Outboard half of a toy robot's right upper arm, between a shoulder that lifts it and an elbow that bends 95° forward. Both are set by hand. Datum: lift axis on the open face; x rearward, y up, z inboard, so this half lies at negative z.

- Shoulder: a slot 11.1 mm wide along x. The pivot lies on the x axis, half in each arm half: 4.6 mm across ahead of the datum, 7.2 mm behind it. A friction ring presses on the front face at x = -5.2, and a pad 9.6 mm across backs the rear face at x = 5.22.
- Elbow axis: along z at y = -32. A 4.6 mm pivot passes through. The forearm's 15 mm disc starts at z = -5.8, and a friction ring bears at z = -5.5. The forearm gives 52° of the bend by its own bevel.
- Inner half: 4.8 mm socket, 1 mm deep, for a 2.2 mm screw at (0, -20.4).
- Load: 80 mN m of friction at each joint; 850 mm drop.
- 200,000 a year.

The arm must be slim at both ends and look solid between them, so it is a hollow ABS moulding with 1.6 mm walls.

The upper end is a head 10.4 mm thick, which leaves 0.35 mm on each side in the slot. The pad behind it leaves only 0.02 mm, so the arm can't back away from the ring. Half bores of 5.05 and 7.6 mm lie in the open face, so the arm closes round the two pivot sizes and the bores need no side core.

The lower end narrows to a round tongue, 14.8 mm across, with its face at z = -5.5 for the ring. A recess 15.9 mm wide clears the forearm's disc. The pivot hole is 4.95 mm. In front, the edge above the elbow is bevelled by 43°, which with the forearm's 52° makes 95°.

One screw boss at y = -20.4 enters the inner half by 1 mm and locates it. A short web stands above the boss.

The model, in build123d:

```python
"""Right outer upper arm."""

import math
from bisect import bisect
from functools import cache
from itertools import accumulate
from build123d import *

UPPER_ARM_LENGTH = 32
WALL = 1.6
DRAFT = 1.5
PILOT_D = 1.8
PILOT_DEPTH = 18
PIN_DRAFT = 0.55
BOSS_D = 4.6
WELL_BOSS_D = 7.2
SPIGOT = 1  # a boss enters its mate by this much and locates the halves
ARM_HEAD_WIDTH = 5.2
ARM_HEAD = [(-19, 6.8, 6.5), (-12, 7, 6.5), (-6, 10, 7), (0, 11, 8), (5, 8.6, 6.4), (7.6, 5, 3.6)]  # height, outer and inner half width
BICEP = [(-33, -12, 10.5, 10.5, 10.5, 3), (-19, -12.8, 10.5, 11, 11, 3), (-16.2, -10.5, 8.5, 9.3, 9.3, 2.6)]
ELBOW_BEVELS = (43, 52)
ELBOW_DISC_D = 15
ELBOW_TONGUE = 5.5
UPPER_ARM_SCREW = [(0, -20.4, 0)]


def slope(degrees):
    return math.tan(math.radians(degrees))


def oblong(x0, x1, y0, y1):
    return [(x0, y0), (x1, y0), (x1, y1), (x0, y1)]


def shifted(outline, at, side=1):
    return [(at[0] + side * x, at[1] + y) for x, y in outline]


def rounded(points, blend, closed=True):
    """A wire through the points, each corner eased over blend to either side."""
    edges, eased = [], []
    for k, p in enumerate(points):
        ease = blend if closed or 0 < k < len(points) - 1 else 0
        eased.append([p + (q - p) * min(ease / (q - p).length, 0.42) for q in (points[k - 1], points[(k + 1) % len(points)])])
    for k, (a, b) in enumerate(eased):
        if (a - b).length > 1e-6:
            edges.append(Edge.make_bezier(a, points[k], b))
        edges.append(Edge.make_line(b, eased[(k + 1) % len(points)][0]))
    return Wire(edges)


def outward(points, k):
    """How corner k of an anticlockwise outline moves when its sides move out by 1."""
    a, b = (points[k] - points[k - 1]).normalized(), (points[(k + 1) % len(points)] - points[k]).normalized()
    return Vector(a.Y + b.Y, -a.X - b.X) / (1 + a.dot(b))


def prism(outline, z0, z1, draft=DRAFT, inset=0, blend=0):
    """An outline at z0, drawn to z1 and narrowing on the way by draft."""
    points = [Vector(p) for p in outline]
    if sum(p.cross(q).Z for p, q in zip(points, points[1:] + points[:1])) < 0:
        points.reverse()
    levels = (z0, inset), (z1, inset + abs(z1 - z0) * slope(draft))
    return Solid.make_loft([rounded([p - outward(points, k) * shrink + Vector(0, 0, z) for k, p in enumerate(points)], blend) for z, shrink in levels], ruled=True)


def post(at, d, z0, z1, draft=0):
    """A round post or hole, d across at z0, widening by draft toward z1."""
    seat, high = Plane((at[0], at[1], z0), x_dir=(0.6, 0.8, 0), z_dir=(0, 0, z1 - z0)), abs(z1 - z0)
    return Solid.make_cone(d / 2, d / 2 + high * slope(draft), high, seat) if draft else Solid.make_cylinder(d / 2, high, seat)


def turned(profile, origin=(0, 0, 0), axis=(0, 0, 1)):
    """A solid of revolution from (radius, distance along the axis) points."""
    seat = Plane(origin, x_dir=(0.6, 0.8, 0) if abs(axis[2]) == 1 else (0, 0, -1), z_dir=axis)
    return Solid.revolve(Face(Wire.make_polygon([seat.from_local_coords((r, 0, z)) for r, z in profile])), 360, Axis(origin, axis))


def rod(d, start, end, origin=(0, 0, 0), axis=(0, 1, 0), crown=3):
    """A round bar that lies in the parting plane; its ends are crowned for draft."""
    rise = d / 2 * slope(crown)
    return turned([(0, start - rise), (d / 2, start), (d / 2, end), (0, end + rise)], origin, axis)


def below(z):
    return Solid.make_box(700, 700, 100, Plane((-350, -350, z - 100)))


def rib(outline, z0, draft=0.6):
    """A rib that ends at z0 and thickens toward the wall."""
    return prism(outline, z0, z0 + 34, -draft)


def limb_section(front, back, high_front, high_back, chamfer, lean=5):
    rear, fore = (high_back - chamfer) * slope(lean), (high_front - chamfer) * slope(lean)
    return [(back, 0), (back - rear, high_back - chamfer), (back - rear - chamfer, high_back), (front + fore + chamfer, high_front), (front + fore, high_front - chamfer), (front, 0)]


def box_section(wide, high):
    return limb_section(-wide, wide, high, high, 1.6, DRAFT)


def between(rows, y):
    """The row at y, on curves that pass through the given rows and never overshoot them."""
    k = min(max(bisect([r[0] for r in rows], y) - 1, 0), len(rows) - 2)
    rate = lambda j, i: (rows[j + 1][i] - rows[j][i]) / (rows[j + 1][0] - rows[j][0])
    step = rows[k + 1][0] - rows[k][0]
    t, row = (y - rows[k][0]) / step, []
    for i in range(1, len(rows[0])):
        pairs = [(rate(max(j - 1, 0), i), rate(min(j, len(rows) - 2), i)) for j in (k, k + 1)]
        p, q = [2 * a * b / (a + b) * step if a * b > 0 else 0 for a, b in pairs]
        row.append((1 - t) ** 2 * ((1 + 2 * t) * rows[k][i] + t * p) + t * t * ((3 - 2 * t) * rows[k + 1][i] + (t - 1) * q))
    return row


def body(rows, section, inset=0, blend=1.2, count=9, ends=(DRAFT, DRAFT)):
    """Half of a link, lofted along y through rows (y, sizes of the section). With an inset it is the room inside, and reaches past the seam; a negative one lies outside the skin."""
    first, last = rows[0][0], rows[-1][0]
    corners = lambda y: [Vector(p) for p in section(*between(rows, min(max(y, first), last)))]
    fine = [first + inset + (last - first - 2 * inset) * k / 60 for k in range(61)]
    shapes = [corners(y) for y in fine]
    run = [0, *accumulate(math.hypot(fine[1] - fine[0], max((p - q).length for p, q in zip(a, b))) for a, b in zip(shapes, shapes[1:]))]
    wires = []
    for k in range(count):
        i = min(bisect(run, run[-1] * k / (count - 1)) - 1, 59)
        y = fine[i] + (fine[1] - fine[0]) * (run[-1] * k / (count - 1) - run[i]) / (run[i + 1] - run[i])
        points = corners(y)
        if inset:
            ways = [Vector(1, 0), *(outward(points, j) for j in range(1, len(points) - 1)), Vector(-1, 0)]
            near = [(corners(y + inset * math.sin(a / 4)), inset * math.cos(a / 4)) for a in range(-6, 7)]
            reach = [(max if inset > 0 else min)((p - other[j]).dot(way) / way.dot(way) + r for other, r in near) for j, (p, way) in enumerate(zip(points, ways))]
            points = [p - way * r for p, way, r in zip(points, ways, reach)]
        if inset > 0:
            for j, i in ((0, 1), (-1, -2)):
                points[j] += Vector(abs(points[j].X - points[i].X) / max(points[i].Y, 3) * (1 if j == 0 else -1), -1)
        tilt = slope(ends[0]) - (slope(ends[0]) + slope(ends[1])) * (y - fine[0]) / (fine[-1] - fine[0])
        points = [Vector(p.X, y + p.Y * tilt, p.Y) for p in points]
        if blend:
            wires.append(rounded(points, max(blend - 0.4 * inset, 0.5), closed=False))
        else:
            spans = len(points) - 3
            wires.append(Wire([Edge.make_bspline(points, [0] * 3 + list(range(spans + 1)) + [spans] * 3, 3), Edge.make_line(points[-1], points[0])]))
    return Solid.make_loft(wires)


def floor(inset):
    """Where a form starts: on the seam, or past it for a room."""
    return -1 if inset > 0 else 0


def height(form, at):
    return max(p.Z for p, _ in form.solid().find_intersection_points(Axis((at[0], at[1], -50), (0, 0, 1))))


def within(middle, features):
    """Bosses and ribs, ended in the middle of the wall that they stand on."""
    limit = middle + below(0)
    return [feature & limit for feature in features]


def bosses(screws):
    return [post(s, BOSS_D, s[2] - SPIGOT, 40, 0.6) for s in screws]


def pilots(screws, room):
    """They core each boss down to the wall, as far as a pin can reach."""
    return [post(s, PILOT_D, s[2] - SPIGOT, min(height(room, s) - 0.3, s[2] - SPIGOT + PILOT_DEPTH), -PIN_DRAFT) for s in screws]


def bevelled(angle, way, at, inset):
    """All of a link that lies above (way 1) or below (-1) the elbow: level behind it, bevelled in front so that the arm can bend."""
    outline = [(-30, way * 30 * slope(angle)), (0, 0), (30, 0), (30, way * 60), (-30, way * 60)]
    return prism(shifted(outline, at), -2, 30, DRAFT, inset - 2 * slope(DRAFT))


@cache
def upper_arm_form(inset, out):
    elbow = (0, -UPPER_ARM_LENGTH)
    with BuildPart() as form:
        add(body(BICEP, limb_section, inset, count=7))
        add(bevelled(ELBOW_BEVELS[0], 1, elbow, inset), mode=Mode.INTERSECT)
        add(post(elbow, ELBOW_DISC_D + 0.9 + 2 * inset, ELBOW_TONGUE - 0.3 - inset, 20, DRAFT), mode=Mode.SUBTRACT)
        add(post(elbow, ELBOW_DISC_D - 0.2 - 2 * inset, floor(inset), ELBOW_TONGUE - inset, -DRAFT))
        add(prism(oblong(-4, 6.5, elbow[1] + 1, elbow[1] + 12), floor(inset), ELBOW_TONGUE - 0.1 - inset, DRAFT, inset))
        add(body([(y - 2 * (y == ARM_HEAD[0][0]), ARM_HEAD_WIDTH, outer if out > 0 else inner) for y, outer, inner in ARM_HEAD], box_section, inset, count=9))
    return form.part


def upper_arm_notches():
    """Half bores for the two sizes of the shoulder's pivot."""
    return [rod(BOSS_D + 0.45, -ARM_HEAD_WIDTH - 1, 0, axis=(1, 0, 0)), rod(WELL_BOSS_D + 0.4, 0, ARM_HEAD_WIDTH + 1, axis=(1, 0, 0))]


def upper_arm_half(out, fittings, holes, pivot):
    with BuildPart() as shell:
        add(upper_arm_form(0, out))
        add([upper_arm_form(WALL, out), *upper_arm_notches()], mode=Mode.SUBTRACT)
        add(within(upper_arm_form(WALL / 2, out), fittings))
        add(holes + [post((0, -UPPER_ARM_LENGTH), pivot, 2, 8)], mode=Mode.SUBTRACT)
    return shell.part


@cache
def make_left_outer_upper_arm():
    web = rib(oblong(-1.9, 1.9, UPPER_ARM_SCREW[0][1] + 1, BICEP[-1][0] - 0.4), 0.2)
    return upper_arm_half(1, bosses(UPPER_ARM_SCREW) + [web], pilots(UPPER_ARM_SCREW, upper_arm_form(WALL, 1)), BOSS_D + 0.35)


piece = make_left_outer_upper_arm()

with BuildPart() as other:
    add(piece)
    mirror(about=Plane.XY, mode=Mode.REPLACE)

result = other.part
```
